Inside a closed steel beam, 172 mm wide and 92 mm high within, a 06B roller chain lies on its side between two upright shafts 1,348 mm apart, and would sag between them. Its two strands run 29 mm either side of the beam's middle, each 8 mm across, with their underside 46 mm above the beam's inner floor; four pillars with M6 threads stand 40 mm high along the middle, 200, 533, 866 and 1,199 mm from the first shaft, and the sprockets are 63 mm across. The chain moves at 0.17 m/s and is oiled now and then, and 160 guides are needed a year.

The load is tiny, about 4 N for each strand, but the chain slides on this part for years in a closed beam. Acetal runs well against steel with little oil. A flat strip is all that's needed, cut by laser from 6 mm sheet.

On the 40 mm pillars, 6 mm brings its top to 46 mm, just under the chain. It is 80 mm wide; the strands reach 33 mm from the middle, so they stay on it with 7 mm to spare. The screws sit along the middle, between the strands.

It runs from 170 to 1,230 mm from the first shaft, so it supports most of the run and keeps clear of both sprockets. Corners of 10 mm let it slide into the beam.

Only the hole at 533 mm is round, 6.6 mm, and places the strip; those at 200, 866 and 1,199 mm are slots along it, 6.6 mm wide and 12 mm long. Acetal grows by about 1 mm over this length for every 10 °C, nine times as much as the steel beam. Screwed down tight through four round holes and 20 °C warmer than when it was fitted, the strip would be 0.65 mm too long between two pillars. It would take up about half of that in compression; the rest could bow it up by about 6 mm, which would push the chain out of line with its sprockets.

The slots allow 2.7 mm either way, enough for 40 °C at the farthest pillar. Their screws go in with thread locker until their 18 mm washers touch, and then a quarter turn back; that leaves 0.25 mm, so that the strip can slide. The screw at 533 mm is tightened. The pillars go into the beam on the strip, and are screwed down from below once the thread locker has set; a long 10 mm spanner, put in from the beam's end, keeps them from turning.

CAD program (CadQuery, mm):

```python
"""Chain guide. The first shaft stands at x = 0 and the second at x = -1348; z = 0 is the strip's underside, on top of the pillars."""

import cadquery as cq

CLEAR = {3: 3.4, 4: 4.5, 5: 5.5, 6: 6.6, 8: 9, 10: 11, 12: 13.5, 20: 22}  # ISO 273 medium
GUIDE_W = 80
GUIDE_T = 6
GUIDE_ENDS = (-1230, -170)
GUIDE_SCREWS = [(-200 - 333 * k, 0) for k in range(4)]
GUIDE_SLOT_L = 12  # the strip grows more than the beam, and slides under its screws

piece = (
    cq.Workplane("XY", origin=(sum(GUIDE_ENDS) / 2, 0, 0))
    .rect(GUIDE_ENDS[1] - GUIDE_ENDS[0], GUIDE_W)
    .extrude(GUIDE_T)
    .edges("|Z")
    .fillet(10)
)
piece = (
    piece.faces(">Z")
    .workplane(origin=(0, 0, 0))
    .pushPoints(GUIDE_SCREWS[1:2])
    .hole(CLEAR[6])  # this one places the strip
)
piece = (
    piece.faces(">Z")
    .workplane(origin=(0, 0, 0))
    .pushPoints(GUIDE_SCREWS[:1] + GUIDE_SCREWS[2:])
    .slot2D(GUIDE_SLOT_L, CLEAR[6])
    .cutThruAll()
)

result = piece
```
